Four turns of flat heating cable run through a shallow sheet case. Six of these parts hold the long runs apart and off the metal.

Measure x from the inner of two fixing holes towards the case's long wall, and height from the back sheet.

- Back sheet: 3.3 mm holes at x = 0 and 60, in the middle of a plain band 32 mm wide between vents
- Cable: 12 x 5.5 mm, standing on edge, centre 9.5 mm high, at x = 10, 30, 50 and 84
- Laying: by hand from the front, without scraping the jacket; the cable must not lift straight out
- Long wall: x = 91
- Lug on that wall: from x = 80.5 outwards, underside 22 mm high
- Load: 620 g of cable shared by 40 seats
- Cable temperature: up to 190 °C
- Salt air; the part must be earthed through its fixing
- Quantity: 6,000 a year

Each seat carries only 0.62 x 9.81/40 = 0.15 N, so heat, salt and easy laying decide the shape. I choose 1 mm 316 stainless, cut by laser and folded once into an angle. The 12 mm foot fits the plain band and is riveted down, which also earths it. The web stands 21 mm high, 1 mm under the lug.

The seats are 6.3 mm wide, which gives the cable 0.8 mm of play. Beside each is a way in of the same width. The cable goes down it, sideways over a 2.5 mm sill and under a hook, then down into its seat. To escape it would have to rise and move 7.5 mm sideways, so a straight pull does not free it. The slot corners have 1 mm radii. That rounds only the outline: the laser leaves sharp edges on both faces of the web, and they would scrape the jacket. Before folding, the blanks are therefore tumbled among ceramic chips small enough to enter the slots, until the slot edges have a radius of about 0.3 mm on both faces.

The outermost cable lies below the lug, where it could not be dropped in from above. Its way in therefore lies on the inner side and ends at x = 79.65, just short of the lug. The web stops at x = 90, 1 mm from the wall.

The part in OpenSCAD (millimetres):

```openscad
// Cable carrier. Its blank is tumbled before folding, which rounds the edges on both faces by about 0.3 mm; that rounding is left out here.

$fn = 96;

T = 1;
HEIGHT = 280;
RIVET_HOLE = 3.3;
CABLE_W = 12;
CABLE_T = 5.5;
CABLE_Y = 10.5;  // cable's centre from the far face of the 1 mm back sheet, so 9.5 above the near face
CARRIER_RIVETS = [0, 60];
CROSS_SEATS = [10, 30, 50, 84];
CARRIER_FROM = -7;
CARRIER_END = 6;
CARRIER_H = 21;
CARRIER_FOOT = 5.5;
CARRIER_WEB = 6;
SLOT_PLAY = 0.8;  // the cable drops in freely beside its seat,
HOOK = 7.5;       // and goes over a sill under a hook
SILL = 2.5;
eps = 0.01;

function arc(c, r, from, to, n = 24) =
    [for (i = [0 : n]) let (a = from + (to - from) * i / n) c + r * [cos(a), sin(a)]];

// The section of the folded sheet, a foot and an upright web.
module folded(foot, web, h, t) {
    bend = [web - 1.5 * t, 2 * t];
    polygon(concat(
        [[-foot, 0]],
        arc(bend, 2 * t, 270, 360),
        [[web + t / 2, h], [web - t / 2, h]],
        arc(bend, t, 360, 270),
        [[-foot, t]]
    ));
}

// A pattern of round holes.
module rounds(spots, d) {
    for (p = spots) translate(p) circle(d = d);
}

// The carrier seen from the side. Each seat is closed all round but for its way in, which clears the lug on the long wall.
module carrier_web(seats) {
    r = (CABLE_T + SLOT_PLAY) / 2;
    half = (CABLE_W + SLOT_PLAY) / 2;
    floor_y = CABLE_Y - T - half;
    sill = floor_y + SILL;
    roof = CABLE_Y - T + half + SILL;
    below = 2 * T;  // keeps the rounded lower corners clear of the foot

    offset(r = -T) offset(delta = T)      // inner corners
    offset(r = T) offset(delta = -T)      // outer corners
    difference() {
        translate([CARRIER_FROM, -below])
            square([seats[len(seats) - 1] + CARRIER_END - CARRIER_FROM, CARRIER_H + below]);
        for (x = seats)
            translate([x, 0])
                polygon([
                    [-HOOK - r, CARRIER_H + eps], [-HOOK - r, sill], [-r, sill], [-r, floor_y],
                    [r, floor_y], [r, roof], [r - HOOK, roof], [r - HOOK, CARRIER_H + eps]
                ]);
    }
}

difference() {
    intersection() {
        rotate([90, 0, 90])
            linear_extrude(height = HEIGHT, center = true)
                folded(CARRIER_FOOT, CARRIER_WEB, CARRIER_H + eps, T);
        rotate([90, 0, 0])
            linear_extrude(height = 2 * CARRIER_H, center = true)
                carrier_web(CROSS_SEATS);
    }
    translate([0, 0, -eps])
        linear_extrude(height = T + 2 * eps)
            rounds([for (x = CARRIER_RIVETS) [x, 0]], RIVET_HOLE);
}
```
